We need a removable hatch for the front of an equipment cabinet, flush with a 1.5 mm steel cover. The opening is 397 mm wide and 249 high; the middle of its lower edge is the datum. The hatch carries a 0.9 kg touch screen whose glass, 256 × 128, sits flush with its centre 124 up, held by studs welded on behind. A hook strip, also welded on behind, holds the lower edge.

Two bought key locks hold the top. Their barrels are 16 mm across with flats at 13.5, and their tongues reach 32 mm from the barrel's axis. The tongues turn up behind a frame bar that runs across from 242 to 262 up. Users open it by hand, indoors. 60 a year.

A flat sheet of 1.5 mm DC01 matches the cover around it and takes welded studs and a welded hook. It is laser-cut to 395.8 × 247.8 mm, which leaves 0.6 mm of gap all round for coating and for tilting it out.

The screen window is 256.6 × 128.6, so the glass has 0.3 mm on every side. Beside it 69.6 mm of steel remains, room for the screen's frame and studs.

The locks sit 130 mm either side of the middle and 226 up. From there the tongues reach to 258 and overlap the bar by 16 mm. Their holes are 16.3 mm with flats at 13.8, so a barrel can't turn with its key.

The outline and the window have their edges broken by 0.3. Powder coating comes after the welding, or the heat would burn it.

The model, in FreeCAD:

```python
"""Hatch, seen from the front: Y is up, Z points out of the cabinet and Z = 0 is the front face. The middle of the opening's lower edge lies at X = 0, Y = 276."""

import FreeCAD as App
import Part
from FreeCAD import Vector

EDGE_BREAK = 0.3  # brushed onto the cut edges of covers and plates that a hand meets


def block(x0, x1, y0, y1, z0, z1, r=0):
    """A box between limits, its upright edges rounded by r."""
    box = Part.makeBox(x1 - x0, y1 - y0, z1 - z0, Vector(x0, y0, z0))
    if r:
        middle = (z0 + z1) / 2
        box = box.makeFillet(r, [e for e in box.Edges if abs(e.CenterOfMass.z - middle) < 1e-4])
    return box


def break_edges(sheet, thickness, size):
    """Chamfers the cut edges on both sides of a sheet, all but those of round holes; with no size it stays the blank, as cut."""
    if not size:
        return sheet
    rims = [e for e in sheet.Edges
            if abs(e.CenterOfMass.z + thickness / 2) > thickness / 4 and len(e.Vertexes) > 1]
    return sheet.makeChamfer(size, rims)


SHEET = 1.5
HATCH_LOCKS = (130, 502)
LOCK_D = 16
LOCK_FLATS = 13.5
HATCH_W = 397
HATCH_LOW = 276
HATCH_HIGH = 525
HATCH_GAP = 0.6
SCREEN = (256, 128)
SCREEN_Z = 400


def lock_holes(spots):
    """With two flats, so that the barrel doesn't turn with the key."""
    width = LOCK_FLATS + 0.3
    barrel = Part.makeCylinder(LOCK_D / 2 + 0.15, SHEET, Vector(0, 0, -SHEET))
    hole = barrel.common(block(-width / 2, width / 2, -LOCK_D, LOCK_D, -SHEET, 0))
    return [hole.translated(Vector(x, y, 0)) for x, y in spots]


edge = EDGE_BREAK

a = HATCH_W / 2 - HATCH_GAP
hatch = block(-a, a, HATCH_LOW + HATCH_GAP, HATCH_HIGH - HATCH_GAP, -SHEET, 0, 1)
hatch = hatch.cut(block(-SCREEN[0] / 2 - 0.3, SCREEN[0] / 2 + 0.3, SCREEN_Z - SCREEN[1] / 2 - 0.3, SCREEN_Z + SCREEN[1] / 2 + 0.3, -SHEET, 0))
hatch = break_edges(hatch, SHEET, edge)
for hole in lock_holes([(x * HATCH_LOCKS[0], HATCH_LOCKS[1]) for x in (-1, 1)]):
    hatch = hatch.cut(hole)

result = hatch
Part.show(result)
```
